The welded bed of a trimming machine has long parallel tubes. Two of them must not shift lengthwise against each other; this part prevents it.

- Datum: the middle line of the first tube, which is 101.6 mm wide. The second tube is 50.8 mm wide and its middle line runs 465 mm away. Their undersides are level.
- The part lies under both, at 45° to them, and is welded on.
- It may stand out up to 30 mm beyond the second tube, but not beyond the first.
- The shifting force is 4 kN, either way.
- Six are needed a year.

At 45°, a shifting force of 4 kN becomes 4 / cos 45° = 5.7 kN along the part, in pull or push. An S235 box tube of 76.2 × 50.8 mm with a 3.2 mm wall has 740 mm², so the pull or push alone gives 8 MPa. The force enters through the top face, 25.4 mm off the tube's middle, and so bends it with 144 Nm. At a section modulus of 12 000 mm³ that adds 12 MPa. Together this is only 20 MPa, and buckling is no concern.

The wide side lies flat against the undersides and gives the welds length.

The middle lines are 658 mm apart along the diagonal, and I saw the tube to 710 mm. Both ends then lie well across their tubes. The ends are cut square, not mitred. One corner stands out 19 mm beyond the second tube, within the 30 mm allowed.

The part in CadQuery (millimetres):

```python
"""Short bed brace.

X runs along the part, from its end under the first tube; Z is up. The origin is the middle of that end's section:
20 mm from the first tube's middle line, on the side away from the second tube, and 25.4 mm below the undersides.
"""

import cadquery as cq

WALL = 3.175

MEDIUM = 50.8
STOUT = 76.2
BED_BRACES = (((2230, -1400), 1140), ((2640, -630), 710))  # front end, length; both at 45 degrees


def stock(w, h, length, wall=WALL):
    """A sawn length along X, from 0."""
    r = 2 * wall
    outer = cq.Workplane("YZ").rect(w, h).extrude(length).edges("|X").fillet(r)
    inner = cq.Workplane("YZ").rect(w - 2 * wall, h - 2 * wall).extrude(length).edges("|X").fillet(r - wall)
    return outer.cut(inner)


result = stock(STOUT, MEDIUM, BED_BRACES[1][1])
```
